- Covers the inspection opening at the rear of a counterbalance drum, so that dust and hands stay away from the gas vessels inside.
- Datum: the drum's axis, on the flat outer face of its end plate.
- End plate: opening 230 mm across; four M8 threads on a 264 mm circle, at 45° to the level.
- Room: four M16 nuts stand on the same face, and leave a free circle of 320 mm.
- Load: none from inside, since the drum holds no pressure itself. It may be knocked during maintenance.
- Must come off with common tools.
- Yearly need: 1,500.

With no pressure behind it, the cap is only a guard. A flat disc of 3 mm DC01, cut by laser and powder coated, is enough; a pressed dome would need a tool and give nothing here.

The disc is 290 mm across. It laps the edge of the 230 mm opening by 30 mm all round and stays 15 mm inside the free circle between the nuts, so a socket still fits over them.

Four 9 mm holes on the 264 mm circle take M8 screws with 0.5 mm of play each way. From each hole 8.5 mm of sheet is left to the rim. The cap locates nothing, so it needs no spigot, and it can go on in any of four positions.

CAD program (FreeCAD, mm):

```python
"""Drum cap."""

import math

import FreeCAD as App
import Part
from FreeCAD import Vector

CLEAR = {3: 3.4, 4: 4.5, 5: 5.5, 6: 6.6, 8: 9, 10: 11, 12: 13.5, 16: 17.5, 20: 22, 24: 26}


def polar(radius, angle):
    return radius * math.cos(math.radians(angle)), radius * math.sin(math.radians(angle))


def spaced(count, start=0):
    return tuple(start + 360 * k / count for k in range(count))


CAP_D, CAP_SHEET, CAP_SPOTS = 290, 3, [polar(132, a) for a in spaced(4, 45)]

cap = Part.makeCylinder(CAP_D / 2, CAP_SHEET)
holes = [Part.makeCylinder(CLEAR[8] / 2, CAP_SHEET + 2, Vector(x, y, -1)) for x, y in CAP_SPOTS]
cap = cap.cut(holes)

result = cap
Part.show(result)
```
